- Two of these carry the lower eye of a shock absorber between the plates of a wheel arm, and centre it.
- Datum: the mid-plane between the plates, on the bolt's axis.
- Plates: inner faces at ±18 mm.
- Eye: 12 mm bore with a dry PTFE lining, from −10 to +10 mm.
- An M8 bolt and lock nut pull the plates together.
- Load through the eye: 1,430 N on a bump. The eye rocks about 5° each way and must stay free when the bolt is tight.
- Washed by mud and water, never greased.
- Quantity: eight a robot, 800 a year.

If the bolt clamped the eye, the shock would bind. The sleeves take the clamping instead. Each is 18 mm long, so two of them meet in the middle and fill the 36 mm between the plates.

The bolt mustn't be tightened as hard as an M8 usually is. Where the sleeves meet, their chamfers leave a ring from 8.4 to 10.95 mm, or 39 mm²; the journals have 57 mm². At 25 N m the bolt pulls with about 25 / (0.2 × 0.008) = 15,600 N: 400 MPa on the ring and 275 MPa in the journals. Annealed 303 yields from about 200 MPa, so the journals could shorten and swell until the eye binds. Feel what torque turns the lock nut before it seats, which can be several N m, and tighten to 10 N m above that. This gives 6,250 N and 160 MPa on the ring; the lock nut keeps it from working loose.

Each has a 16 mm head, 7.9 mm long, and a journal of 11.95 mm. The heads leave the eye 0.1 mm at each side, and the journals give it 0.05 mm of play. Splitting the piece in two lets a head go in from either side; one sleeve with two heads couldn't enter the eye.

The eye's pressure is 1,430 / (12 × 20) = 6 MPa. The journal has to stay smooth against dry PTFE in the wet, so the sleeve is turned from 303 stainless bar and left bare. The 8.4 mm bore sits close on the bolt.

The model, in build123d:

```python
"""Shock sleeve. z runs along the bolt, from the head's outer face on a plate (0) to the mid-plane between the plates (18)."""

from build123d import *

PLAY = 0.05  # a running or slip fit, taken off the shaft
SEAM = 0.1  # gap between a head and the eye
LEAD = 0.5  # lead-in chamfer
BOLT_BORE = 8.4
ARM_Y0, ARM_Y1, INNER_T, OUTER_T = 323, 368, 3, 6
ARM_GAP = ARM_Y1 - OUTER_T - ARM_Y0 - INNER_T
EYE_BORE = 12
EYE_W = 20


def section(*corners):
    """Half section of a round piece through (radius, z) or (radius, z, chamfer)."""
    points = []
    for before, here, after in zip(corners[-1:] + corners[:-1], corners, corners[1:] + corners[:1]):
        at = Vector(here[:2])
        points += [at + (Vector(to[:2]) - at).normalized() * here[2] for to in (before, after)] if len(here) > 2 else [at]
    with BuildSketch(Plane.XZ) as sketch:
        with BuildLine():
            Polyline(*points, close=True)
        make_face()
    return sketch.sketch


hat, journal = (ARM_GAP - EYE_W) / 2 - SEAM, (EYE_BORE - PLAY) / 2
with BuildPart() as part:
    revolve(section((BOLT_BORE / 2, 0), (16 / 2, 0, LEAD), (16 / 2, hat, LEAD), (journal, hat), (journal, ARM_GAP / 2, LEAD), (BOLT_BORE / 2, ARM_GAP / 2)), Axis.Z)

result = part.part
```
